A robot's vertical arm runs in two size 20 guide blocks (42 mm wide, M5 on 32 mm squares) on this plate. Datum: the arm's axis, midway between the blocks, which sit 56.5 mm above and below; positions are (right, up) in mm, seen from the front, with the blocks and the arm behind the plate. The plate's right edge butts against a side plate at 33, with M6 screws at -96.5, -11.5, 23.5 and 56.5 up and 8 mm dowels at -56.5 and 103.5. A stop with a 20 x 40 mm foot, also behind the plate, sits at (-43, 51.5) on two M8 screws 22 mm apart and takes 5 kN upward or downward. M8 sensors: (-30, 118.5), (-43, -15.5), (-43, -48.5). M6 cover posts: (-133, 111.5), (15, 111.5), (-133, -96.5). A sensor distributor: M4 at (-100, 64.5) and (-100, -47.5). The swinging arm loads each block with up to 2.2 kN, square to the plate. 200 a year.

The guide blocks need a flat seat and a true edge, so the plate is milled from 15 mm 6061-T6 and anodised. It measures 187 x 238 mm. A seat 1 mm deep leaves a shoulder 21 mm left of the arm's axis, and both blocks are pushed against it. That sets the arm upright without adjustment.

The blocks sit close to the supported edge. Over a strip about 60 mm wide, 2,200 x 33 / (60 x 14² / 6) = 37 MPa.

The stop's blow runs along the plate. A pocket 3 mm deep, 40.1 mm high, holds the stop's foot top and bottom, so its M8 screws take no shear.

Screws and dowels for the side plate enter the right edge, and a jig drills those holes. The sensors screw into M8 x 1 threads through the plate, and the cover posts and the distributor have threads of their own.

CAD program (OpenSCAD, mm):

```openscad
// Slide face plate.
//
// The origin is its lower left corner on the arm's side; x points right, y up and z to the front, away from the arm.
// The arm's axis, midway between the blocks, is at x = 154, y = 111.5. The places in the constants are the robot's own.

$fn = 96;
eps = 0.01;

// [thread, size]
PITCH = [[3, 0.5], [4, 0.7], [5, 0.8], [6, 1], [8, 1.25], [10, 1.5], [12, 1.75]];
CLEARANCE = [[3, 3.4], [4, 4.5], [5, 5.5], [6, 6.6], [8, 9], [10, 11], [12, 13.5]];
COUNTERBORE = [[4, 8], [5, 9.5], [6, 11], [8, 15], [10, 17.5]];
DOWEL_DEPTH = 12;
DOWEL_SLIDE = 8.03;
VERTICAL_RANGE = [-600, 250];
// from the end of a stroke to where its limit sensor switches, and to its buffer
LIMIT = 3;
OVERTRAVEL = 10;
PLATE_T = 15;
BLOCK_SEAT = 1;  // guide blocks lie in a step so deep, against its shoulder
STOP_BUFFER_H = 15;
ARM_STOP_SUNK = 2;
KEY_PLAY = 0.1;
KEY_CORNER = 6;
SMALL_BUFFER_LENGTH = 40;
SENSOR_D = 8;
// guide of size 20
GUIDE_HEIGHT = 28;
GUIDE_WIDTH = 42;
GUIDE_HOLES = 32;
CROSS_X = 345;
CROSS_W = 100;
ARM_UP = 220;  // from here on the gripper is clear of the mould
FACE_PLATE_X = 66;
FACE_PLATE_Z = [560, 798];
SLIDE_BLOCKS_Z = [615, 728];
ANVIL = [20, 54, 40];
ANVIL_Z = 723;
ANVIL_SUNK = 3;
POST_D = 6;
POSTS = [[87, 783], [235, 783], [87, 575]];
HUB = [30, 124, 20];
HUB_AT_XZ = [120, 680];
ARM_X = 220;
ARM_W = 60;

function span(middle, size) = [middle - size / 2, middle + size / 2];
function extent(ends) = ends[1] - ends[0];

// Every combination of the given coordinates.
function spots(xs, zs) = [for (x = xs, z = zs) [x, z]];

CROSS_SEAT_X = CROSS_X - CROSS_W / 2;
SIDE_X = CROSS_SEAT_X - GUIDE_HEIGHT + BLOCK_SEAT - PLATE_T;
ARM_LEFT = ARM_X - ARM_W / 2;
FACE_PLATE_W = SIDE_X - FACE_PLATE_X;
FACE_PLATE_H = extent(FACE_PLATE_Z);
FACE_SHOULDER = ARM_X - GUIDE_WIDTH / 2 - FACE_PLATE_X;
ANVIL_X = ARM_LEFT + ARM_STOP_SUNK - STOP_BUFFER_H;
CLEAR = OVERTRAVEL + SMALL_BUFFER_LENGTH;
ARM_STOPS_Z = [
    ANVIL_Z - VERTICAL_RANGE[0] + ANVIL[2] / 2 + CLEAR,
    ANVIL_Z - VERTICAL_RANGE[1] - ANVIL[2] / 2 - CLEAR
];
VERTICAL_SENSORS = [
    [ARM_LEFT, ARM_STOPS_Z[0] + VERTICAL_RANGE[0] - LIMIT],
    [ANVIL_X, ARM_STOPS_Z[1] + VERTICAL_RANGE[1] + LIMIT],
    [ANVIL_X, ARM_STOPS_Z[1] + ARM_UP]
];
ANVIL_KEY = [
    span(ANVIL_X - FACE_PLATE_X, ANVIL[0] + 2 * KEY_CORNER),
    span(ANVIL_Z - FACE_PLATE_Z[0], ANVIL[2] + KEY_PLAY)
];

// Screws: thread, length and grip
ARM_BLOCK_SCREW = [5, 16, 10];
ARM_BLOCK_SCREWS = [
    for (z = SLIDE_BLOCKS_Z)
        each spots(span(ARM_X, GUIDE_HOLES), span(z, GUIDE_HOLES))
];
FACE_PLATE_SCREW = [6, 20, 8];
FACE_PLATE_SCREWS_Z = [575, 660, 695, 728];
FACE_PLATE_DOWELS_Z = [615, 775];
ANVIL_SCREW_D = 8;
ANVIL_SCREWS = spots([ANVIL_X], span(ANVIL_Z, 22));
HUB_SCREW_D = 4;
HUB_SCREWS = spots([HUB_AT_XZ[0]], span(HUB_AT_XZ[1], HUB[1] - 12));

function thread_depth(s) = ceil(s[1] - s[2] + 3.5 * lookup(s[0], PITCH));

// A plate with rounded corners.
module slab(xs, ys, depth, radius) {
    translate([xs[0], ys[0], depth[0]])
        linear_extrude(extent(depth))
            translate([radius, radius])
                offset(r = radius)
                    square([extent(xs) - 2 * radius, extent(ys) - 2 * radius]);
}

// Holes at places of the robot, from a height in the plate out through its front.
module bore(places, d, from = -eps) {
    for (p = places)
        translate([p[0] - FACE_PLATE_X, p[1] - FACE_PLATE_Z[0], from])
            cylinder(d = d, h = PLATE_T + eps - from);
}

// Blind holes in the right edge.
module edge_bore(zs, d, depth) {
    for (z = zs)
        translate([FACE_PLATE_W + eps, z - FACE_PLATE_Z[0], PLATE_T / 2])
            rotate([0, -90, 0])
                cylinder(d = d, h = depth + eps);
}

difference() {
    slab([0, FACE_PLATE_W], [0, FACE_PLATE_H], [0, PLATE_T], 3);

    translate([FACE_SHOULDER, -eps, -eps])
        cube([FACE_PLATE_W - FACE_SHOULDER + eps, FACE_PLATE_H + 2 * eps, BLOCK_SEAT + eps]);
    slab(ANVIL_KEY[0], ANVIL_KEY[1], [-eps, ANVIL_SUNK], KEY_CORNER);

    bore(ARM_BLOCK_SCREWS, lookup(ARM_BLOCK_SCREW[0], CLEARANCE));
    bore(ARM_BLOCK_SCREWS, lookup(ARM_BLOCK_SCREW[0], COUNTERBORE), BLOCK_SEAT + ARM_BLOCK_SCREW[2]);
    edge_bore(FACE_PLATE_DOWELS_Z, DOWEL_SLIDE, DOWEL_DEPTH);
    bore(POSTS, POST_D);
    bore(ANVIL_SCREWS, lookup(ANVIL_SCREW_D, CLEARANCE));
    edge_bore(FACE_PLATE_SCREWS_Z, FACE_PLATE_SCREW[0], thread_depth(FACE_PLATE_SCREW));
    bore(HUB_SCREWS, HUB_SCREW_D);
    bore(VERTICAL_SENSORS, SENSOR_D);
}
```
